Behind the rear skin of a printer's cabinet, one rail carries the upper panel's lower edge and keeps three doors shut. Datum: cabinet's middle (x to the right, seen from the front), floor, and the skin's rear face, from which depths run inward.
- Posts: 80 mm wide, at x -1,200, -720, 570 and 1,200; rear faces 60 mm deep.
- The panel's flange rests at height 1,991 mm. M6 screws: x -660, -270, 120, 510, 630 and 930, 45 mm deep.
- Magnetic catches of 60 N hang at height 1,941 mm, at x -165, 15 and 660. Each has two M4 screws, 28 mm apart, 45 mm deep.
- Door switches hang at the same height, at x -260 and 110: two M4 screws each, 60 mm apart, 41 mm deep.
- Lock cams grip the inner side, 60 mm deep, up to height 1,957 mm.
- Closed doors reach 20 mm deep.
- 40 a year.

Panel above and door fittings below are 50 mm apart in height, so one rail 50 mm high serves both. It is 30 mm deep: from the posts' faces it ends 10 mm short of the closed doors' folds, and its inner side lies where the lock cams grip.

I use S235 hollow section of 50 x 30 x 3 mm, sawn to 2,480 mm, so that it ends flush with the outer posts. It is welded to all four and powder coated with the frame.

The holes are tapped in the tube's wall, as nuts can't be reached inside. 3 mm gives three turns to the M6 screws on top and four to the ten M4 screws underneath.

Loads are small. Two catches in the middle bay pull 120 N together. Taken at the middle of the 1,210 mm between posts, that makes 120 x 1.21 / 4 = 36 N m, and about 9 MPa across the rail's thin side.

CAD program (CadQuery, mm):

```python
"""Rear rail, from its own middle, which lies 45 mm deep at height 1,966 mm; y runs outward, toward the skin."""

import cadquery as cq

BOTH = (-1, 1)
HALF_W = 1300
SEAM_L, SEAM_R = -720, 570
INSET = 60
SCREW_IN = 45
REAR_SEAM = 1200
RAIL_D, RAIL_H, RAIL_WALL = 30, 50, 3
FRAME_X = HALF_W - INSET
RAIL_SCREW_X = ((-1224, -1000, -780), (-660, -270, 120, 510), (630, 930, 1224))
BED_X = (SEAM_L + SEAM_R) / 2
GUARD_IN = 35


def box_tube(length, w, h, wall):
    """Hollow section along x, about its middle."""
    bore = cq.Workplane("XY").box(length, w - 2 * wall, h - 2 * wall).edges("|X").fillet(wall)
    return cq.Workplane("XY").box(length, w, h).edges("|X").fillet(2 * wall).cut(bore)


def screw_holes(places, d, z):
    """Holes upward from z, through one wall of the rail."""
    return cq.Workplane("XY", origin=(0, 0, z)).pushPoints(places).circle(d / 2).extrude(2 * RAIL_WALL)


PANEL_SCREWS = [(x, 0) for group in RAIL_SCREW_X for x in group if SEAM_L < x < REAR_SEAM]
CATCHES = (BED_X - 90, BED_X + 90, SEAM_R + 90)
CATCH_SCREWS = [(x + s * 14, 0) for x in CATCHES for s in BOTH]
GUARD_SWITCHES = [BED_X + s * 185 for s in BOTH]
GUARD_SWITCH_SCREWS = [(x + s * 30, SCREW_IN - GUARD_IN - 6) for x in GUARD_SWITCHES for s in BOTH]

result = (
    box_tube(2 * FRAME_X, RAIL_D, RAIL_H, RAIL_WALL)
    .cut(screw_holes(PANEL_SCREWS, 6, RAIL_H / 2 - 2 * RAIL_WALL))
    .cut(screw_holes(CATCH_SCREWS, 4, -RAIL_H / 2))
    .cut(screw_holes(GUARD_SWITCH_SCREWS, 4, -RAIL_H / 2))
)
```
